- Keeps oil mist and metal dust out of an electronics box that is screwed under a flat aluminium foot.
- Datum: one end of the foot. The foot is 94 x 32 mm.
- The box's opening is 70 x 26 mm with 3.5 mm corners, centred 47.5 mm from the datum.
- Two M4 screws on the centre line, at 5.5 and 89 mm, pass through round bosses of 7.5 mm. The bosses meet the foot and hold the faces 0.8 mm apart.
- 5 to 40 °C outside, warmer near the electronics; opened now and then for service.
- 1,000 a year.

The bosses fix the gap at 0.8 mm, so the sheet's thickness alone sets the squeeze. At 1 mm it is pressed by 20 %, and no one can crush it by overtightening the screws. NBR stands the oil.

The outline follows the foot and the cut-out follows the opening, which leaves a band 3 mm wide along both sides. Holes of 8 mm clear the bosses by 0.25 mm all round, so the rubber can't creep on top of a stop and hold the box open. Between these holes and the opening 3.0 and 2.5 mm remain. The seal round the electronics is therefore unbroken, and a leak at a screw doesn't reach them.

Laser cutting from sheet needs no mould or cutting die, which is right for 1,000 flat pieces a year.

The part in FreeCAD (millimetres):

```python
"""Box gasket."""

import FreeCAD as App
import Part
from FreeCAD import Vector

SADDLE_LEN = 94
BOX_W = 32
GASKET_T = 1
BOX_BOSS_D = 7.5
BOX_LEN = 107
BOX_CORNER = 1
BOX_SCREWS = [18.5, 102]
CAVITY_AT = 60.5
CAVITY_LEN = 70
CAVITY_W = 26
CAVITY_CORNER = 3.5


def rounded_rectangle(x, length, width, radius):
    """Face centred on (x, 0)."""
    x0, x1 = x - length / 2, x + length / 2
    y0, y1 = -width / 2, width / 2
    r = radius
    up = Vector(0, 0, 1)
    return Part.Face(Part.Wire([
        Part.makeLine(Vector(x0 + r, y0, 0), Vector(x1 - r, y0, 0)),
        Part.makeCircle(r, Vector(x1 - r, y0 + r, 0), up, 270, 360),
        Part.makeLine(Vector(x1, y0 + r, 0), Vector(x1, y1 - r, 0)),
        Part.makeCircle(r, Vector(x1 - r, y1 - r, 0), up, 0, 90),
        Part.makeLine(Vector(x1 - r, y1, 0), Vector(x0 + r, y1, 0)),
        Part.makeCircle(r, Vector(x0 + r, y1 - r, 0), up, 90, 180),
        Part.makeLine(Vector(x0, y1 - r, 0), Vector(x0, y0 + r, 0)),
        Part.makeCircle(r, Vector(x0 + r, y0 + r, 0), up, 180, 270),
    ]))


def gasket_outline():
    """x starts at the box's end, 13 mm before the end of the foot that is the datum; y starts at the centre line."""
    outline = rounded_rectangle(BOX_LEN - SADDLE_LEN / 2, SADDLE_LEN, BOX_W, BOX_CORNER)
    outline = outline.cut(rounded_rectangle(CAVITY_AT, CAVITY_LEN, CAVITY_W, CAVITY_CORNER))
    for x in BOX_SCREWS:
        circle = Part.makeCircle((BOX_BOSS_D + 0.5) / 2, Vector(x, 0, 0))
        outline = outline.cut(Part.Face(Part.Wire(circle)))
    return outline.Faces[0]


gasket = gasket_outline().extrude(Vector(0, 0, GASKET_T))

result = gasket
Part.show(result)
```
